In an air motor's rotor, two opposite vanes are held out by a pair of pins with one coil spring between them, all sliding in a 4.55 mm hole straight through the shaft axis. The vanes' feet move between 12.5 and 19.5 mm from that axis, and the two feet of a pair are always 31.6 to 32 mm apart; the hole opens into the vane slots 12 mm from the axis. The spring is 2.7 mm in diameter, needs 13.6 to 14 mm between its seats to press with about 8 N, and must not buckle, and if one vane sticks the other should drive it out. During assembly a vane slides sideways over the pin on a ramp of 1 in 2. The motor runs at up to 3,000 rpm in oiled air, and the yearly need is 12,000 pins.

Two pins of 15.5 mm fill 31 mm of the 31.6 to 32 mm between the feet. The 0.6 to 1 mm left over means that a sticking vane is soon met by solid metal pushed from the other side. With its vane fully out, a pin still has 8 mm in the hole.

Each pin is a cup. Its 2.9 mm bore is 6.5 mm deep, so the pair encloses almost the whole spring and keeps it straight, and the floors stand 13.6 to 14 mm apart as the spring needs. The wall is 0.8 mm.

The closed end has a 1.5 mm radius, which lets the vane's ramp ride over it. Such a cup in 12,000s suits cold forming from wire, in 23MnB4 boron steel, hardened against wear and then ground centreless to 4.5 mm for 0.05 mm of play.

CAD program (CadQuery, mm):

```python
"""Push pin. The spring bears on z = 0."""

import cadquery as cq

PIN_D, PIN_L, PIN_NOSE_R, PIN_EDGE, PIN_BORE, PIN_DEPTH = 4.5, 15.5, 1.5, 0.2, 2.9, 6.5

pin = (
    cq.Workplane("XY", origin=(0, 0, -PIN_DEPTH))
    .circle(PIN_D / 2)
    .extrude(PIN_L)
    .faces(">Z")
    .edges()
    .fillet(PIN_NOSE_R)
    .faces("<Z")
    .edges()
    .chamfer(PIN_EDGE)
    .faces("<Z")
    .workplane()
    .hole(PIN_BORE, PIN_DEPTH)
)

result = pin
```
